- Connects a steering crank to a front wheel's steering arm, and sets the wheel's toe.
- Ball centres: 125.6 mm apart with the wheel straight.
- A rod end sits on each ball. Its mouth is 25 mm from the ball's centre, with an M6 thread 13 mm deep; either hand of thread can be had.
- Toe must be adjustable by 2 mm of length either way, with both ends still attached.
- Push and pull up to about 90 N straight ahead and 150 N at full lock; the steering gives way above that.
- It hangs behind the front axle, in the way of stones and wet sand.
- 400 a year.

Adjusting without taking an end off calls for a turnbuckle: a right-hand thread at one end, a left-hand thread at the other. Turning the rod then moves both ends together. A 2 mm cross hole at mid-length takes a pin to turn it by.

The load hardly matters, as a rod this thick would buckle only at several kilonewtons. The M6 rod ends decide the diameter, and 6.35 mm bright bar leaves a plain shank just above the thread. I choose 303 stainless, because a rusted thread would end the adjustment.

The rod is 97.6 mm long, so 11 mm stands in each rod end and 2 mm stays free at the bottom of each hole. That allows 4 mm of shortening. Each thread is 18 mm long, which leaves 7 mm outside the rod end for a thin lock nut and the adjustment.

The part in CadQuery (millimetres):

```python
"""Tie rod. A turnbuckle: its outer thread is left-handed, and a pin in the cross hole sets the toe"""

import cadquery as cq

TIE_D = 6.35
AXLE_Y = 210
WHEEL_Z = 90
KING_X = 177
SPACER_H = 5
CASTER = 5  # each kingpin leans aft about the axle, for 8 mm of trail that centres the wheels
STEER_BALL = (-8, 61, 16)
CRANK_X = 45
CRANK_Y = -100
CRANK_L = 42
CRANK_Z = 104
CRANK_T = 6
TIE_HALF = 5
TIE_INNER = (CRANK_X, CRANK_Y - CRANK_L, CRANK_Z + CRANK_T + SPACER_H + TIE_HALF)
KINGPIN = cq.Location((KING_X, -AXLE_Y, WHEEL_Z), (1, 0, 0), -CASTER)
TIE_OUTER = (KINGPIN * cq.Location(STEER_BALL)).toTuple()[0]
TIE_LENGTH = (cq.Vector(TIE_OUTER) - cq.Vector(TIE_INNER)).Length
TIE_START = 14


def link_rod(between_balls):
    r, length, thread = TIE_D / 2, between_balls - 2 * TIE_START, 18
    return (
        cq.Workplane("XZ")
        .polyline([(0, 0), (2.4, 0), (3, 0.6), (3, thread), (r, thread + 0.3), (r, length - thread - 0.3), (3, length - thread), (3, length - 0.6), (2.4, length), (0, length)])
        .close()
        .revolve(360, (0, 0, 0), (0, 1, 0))
    )


cross_hole = (
    cq.Workplane("YZ", origin=(0, 0, TIE_LENGTH / 2 - TIE_START))
    .circle(2 / 2)
    .extrude(TIE_D, both=True)
)

result = link_rod(TIE_LENGTH).cut(cross_hole)
```
